A toothed rubber belt 51 mm wide runs on a 122 mm sprocket at up to 23 rpm, and something must stop it walking off towards the machine's middle. The belt's teeth are 6 mm high and run its full width.

The part sits against the sprocket's inner face, round a 44 mm hub, and four M4 threads wait there on a 64 mm circle. The face is flat out to 106 mm diameter. A bearing housing stands 9.5 mm from it, so part and screw heads must fit in between. Grit and water get in. There are two per machine, 300 a year.

The belt only needs a wall beside its teeth. A flat ring of 122 mm, level with the sprocket's tooth tips, covers the ends of the grooves and catches the 6 mm teeth. It doesn't have to stand higher.

It is laser-cut from 2 mm aluminium 5052 sheet, which doesn't rust in the wet and needs no forming. The 44.2 mm bore centres it on the hub, so the four 4.5 mm holes only have to clear their screws. With 2.2 mm button heads the stack is 4.2 mm, which leaves 5.3 mm to the bearing housing.

CAD program (OpenSCAD, mm):

```openscad
// Inner flange.

$fn = 192;

CLEAR_4 = 4.5;  // clearance hole

FLANGE_R = 61;
FLANGE_T = 2;
FLANGE_HOLE = 52;
FLANGE_SCREW_R = 32;

eps = 0.01;

module ring(outside, inside) {
    difference() {
        circle(d = outside);
        circle(d = inside);
    }
}

module circle_of(radius, count, first = 45) {
    for (k = [0 : count - 1])
        rotate([0, 0, first + 360 * k / count])
            translate([radius, 0, 0])
                children();
}

difference() {
    linear_extrude(FLANGE_T)
        ring(2 * FLANGE_R, FLANGE_HOLE - 7.8);
    circle_of(FLANGE_SCREW_R, 4)
        translate([0, 0, -eps])
            cylinder(d = CLEAR_4, h = FLANGE_T + 2 * eps);
}
```
